- Job: spaces fourteen magnets evenly round a small motor's rotor while their glue sets. Neighbours have opposite poles.
- Datum: rotor axis and the magnets' mid-plane; z positive toward the rear.
- Magnets: arcs of 21°, from 53 to 57 mm diameter, z −6 to 6 mm. They slide in from the rear.
- Steel ring underneath: 52.9 mm outside, z −8 to 8 mm.
- Collar in front: a flat face at z −8 mm, 57 mm across.
- Cover, pushed over everything from the rear: 57.1 mm bore, stepping in to 53.1 mm at z 6.2 mm.
- Once the rotor is closed, the cage is sealed in epoxy and the cover holds the magnets against spinning out.
- 200 a year.

Because the magnets arrive from the rear, the cage is a comb: a closed band in front and fingers that are open behind. A second band at the rear would block them.

It must not short the flux between neighbouring poles, which rules out steel. Sintered nylon gives the thin fingers without supports.

The band is 2 mm long and fills the space from the collar face to the magnets, so it also sets their axial place. Fourteen fingers run 12 mm back, flush with the magnets and 0.2 mm short of the cover's step. Each is about 1.8 mm wide and leaves a magnet 0.2 mm on either flank for glue.

The bore is 53.3 mm, 0.2 mm clear of the steel ring all round. The outside is 56 mm, which leaves 0.55 mm a side in the cover's bore for epoxy and a band 1.35 mm thick. At 57 mm, like the magnets, it would have only 0.05 mm a side. That is too little: sintered nylon can come out 0.3 mm over on such a diameter, and the cage can set 0.2 mm off centre on the ring, which together take 0.35 mm on one side, so the cover could jam on it.

CAD program (build123d, mm):

```python
"""Magnet cage."""

import functools
import math
from build123d import *

BEARING_BORE = 50
RING_D = 52.9
RING_LENGTH = 16
POLES, MAGNET_LENGTH, MAGNET_ARC, MAGNET_BORE, MAGNET_D = 14, 12, 21, 53, 57
CAGE_PLAY = 0.2
CAGE_D = MAGNET_D - 1  # lies below the magnets, so that the cover can't jam on the nylon
COVER_D = 58.1
ON_BASE = (Align.CENTER, Align.CENTER, Align.MIN)


def polar(radius, angle, z=0):
    return Vector(radius * math.cos(math.radians(angle)), radius * math.sin(math.radians(angle)), z)


def ring(bore, outside, width, edge=0):
    """A plain ring standing on z = 0; its edges stay sharp unless edge gives a chamfer."""
    with BuildPart() as part:
        Cylinder(outside / 2, width, align=ON_BASE)
        Cylinder(bore / 2, width, align=ON_BASE, mode=Mode.SUBTRACT)
        if edge:
            chamfer(part.edges().filter_by(GeomType.CIRCLE), edge)
    return part.part


def sector(inner, outer, angle):
    """The face of an arc between two diameters, symmetric about +x."""
    with BuildSketch() as face:
        Circle(outer / 2)
        Circle(inner / 2, mode=Mode.SUBTRACT)
        Polygon((0, 0), polar(outer, -angle / 2), polar(outer, angle / 2), align=None, mode=Mode.INTERSECT)
    return face.sketch


@functools.cache
def make_magnet_cage():
    """A comb whose fingers space the magnets."""
    window = sector(BEARING_BORE, COVER_D, MAGNET_ARC + math.degrees(4 * CAGE_PLAY / MAGNET_BORE))
    with BuildPart() as cage:
        with Locations((0, 0, -RING_LENGTH / 2)):
            add(ring(RING_D + 2 * CAGE_PLAY, CAGE_D, (RING_LENGTH + MAGNET_LENGTH) / 2))
        with BuildSketch(Plane.XY.offset(-MAGNET_LENGTH / 2)):
            with PolarLocations(0, POLES):
                add(window)
        extrude(amount=MAGNET_LENGTH, mode=Mode.SUBTRACT)
    return cage.part


result = make_magnet_cage()
```
